- One of two front legs of a 4.3 kg vertical-landing drone; the tail rests on a fin.
- Datum: axis of the rotor arm, a 16 mm tube; x forward from the wing's leading edge, z up.
- Free length of arm: x = 12, where the wing's pod ends, to x = 57, where the motor's fork begins.
- Under the pod is a flat seat at z = -17, 14 mm wide, with a vertical M3 bolt at x = -44.
- Ground: z = -180. The foot must touch a little ahead of the balance point, x = -63, so that the aircraft settles on its tail.
- Load: 84 N upward on one foot, with 21 N sideways.
- Rough grass, 0 to 35 °C.
- Sixty a year; a broken leg is changed in the field.

The arm is ahead of where the foot must stand, so the leg rakes back from a collar at x = 13 to 56.5 to a foot at x = -40 to -60. A brace 12 mm wide runs up to the pod's bolt and ends in a 4 mm pad, so that part of the upward load goes straight into the pod and a sideways load does not turn the collar on the tube.

The blade is 6 mm thick, slim in the airstream and deep fore and aft. Sideways it would be weak, so a spine 14 mm wide and 10 mm thick runs down it. From the ground to the collar is 188 mm along the raked spine, and 21 N x 188 mm is 3.9 N m; over the spine's 327 mm³ that is 12 MPa, against roughly 45 MPa for PETG. A bore from the foot takes a 4 mm carbon rod, 100 mm long, to stiffen the lower part.

PETG bends before it breaks. The leg is printed on its side, so the layers run down it and bending does not peel them apart. The collar's 16.3 mm bore has 45° flanks for that position. To change a leg, the fork must first come off the arm.

CAD program (build123d, mm):

```python
"""Front leg."""

import math
from build123d import *

SLIP = 0.3  # play of a tube or rod in a printed bore
M3_CLEAR = 3.4
TUBE_D = 16
BRACE_BOLT = (-44, -17, 24)
BRACE_PAD = 4
COLLAR_X, COLLAR = (13, 56.5), (22, 24)
LEG_FRONT, LEG_REAR = [(48, -12), (26, -80), (-3, -136), (-40, -180)], [(-60, -180), (-29, -98), (-1, -21), (13, -19), (13, -12)]
LEG_THICK, SPINE, SPINE_TOP, SPINE_FOOT = 6, (10, 14), (36, -10), (-47, -175)
BRACE, BRACE_WIDTH = [(-40, -19), (-32, -19), (-10, -80), (-19, -85)], 12
LEG_ROD_D, LEG_ROD_LENGTH = 4, 100
X_TO_Z = Rot(0, 0, 90) * Rot(0, -90, 0)


def rod(start, end, d, end_d=None):
    """A cylinder or a cone from one point to another."""
    way = Vector(end) - Vector(start)
    plane = Plane(start, z_dir=way)
    return Solid.make_cone(d / 2, end_d / 2, way.length, plane) if end_d else Solid.make_cylinder(d / 2, way.length, plane)


def upright(x, y, z0, z1, d, end_d=None):
    return rod((x, y, z0), (x, y, z1), d, end_d)


def prism(plane, corners, start, end):
    """An outline on a plane, drawn out along its normal."""
    face = Face(Wire.make_polygon([plane.from_local_coords((u, v, start)) for u, v in corners]))
    return Solid.extrude(face, plane.z_dir * (end - start))


def lying_bore(x0, x1, d):
    """A bore along x whose flanks rise at 45 degrees to a short flat, so that it prints on its side"""
    r = d / 2
    flank = [(0.7 * r, 0.71 * r), (r + 0.1, 0.4 * r)]
    return rod((x0, 0, 0), (x1, 0, 0), d) + prism(Plane.YZ, both_sides([(-y, z) for y, z in reversed(flank)] + flank), x0, x1)


def both_sides(half):
    return half + [(x, -y) for x, y in reversed(half)]


LEG_ROD = Location(Plane((SPINE_FOOT[0], 0, SPINE_FOOT[1]), x_dir=(0, 1, 0), z_dir=(SPINE_TOP[0] - SPINE_FOOT[0], 0, SPINE_TOP[1] - SPINE_FOOT[1])))

bolt_x, seat, _ = BRACE_BOLT
with BuildPart() as leg:
    with BuildSketch(Plane.XZ) as blade:
        with BuildLine():
            Spline(*LEG_FRONT)
            Polyline(LEG_FRONT[-1], *LEG_REAR, LEG_FRONT[0])
        make_face()
        fillet(blade.vertices().group_by(Axis.Y)[0], 4)
    extrude(amount=LEG_THICK / 2, both=True)
    with BuildSketch(Plane(LEG_ROD)):
        RectangleRounded(SPINE[1], SPINE[0], 2)
    extrude(amount=math.dist(SPINE_TOP, SPINE_FOOT))
    with BuildSketch(Plane.XZ):
        Polygon(*reversed(BRACE), align=None)
        with Locations((bolt_x + 3, seat - BRACE_PAD / 2)):
            Rectangle(18, BRACE_PAD)
    extrude(amount=BRACE_WIDTH / 2, both=True)
    with BuildSketch(Plane.YZ.offset(COLLAR_X[0])):
        RectangleRounded(*COLLAR, 3)
    extrude(amount=COLLAR_X[1] - COLLAR_X[0])
    add([lying_bore(*COLLAR_X, TUBE_D + SLIP), rod((COLLAR_X[0], 0, 0), (COLLAR_X[0] + 1, 0, 0), TUBE_D + 1.6, TUBE_D)], mode=Mode.SUBTRACT)
    add([LEG_ROD * X_TO_Z * lying_bore(-10, LEG_ROD_LENGTH, LEG_ROD_D + SLIP), upright(bolt_x, 0, seat - BRACE_PAD, seat, M3_CLEAR)], mode=Mode.SUBTRACT)

result = leg.part
```
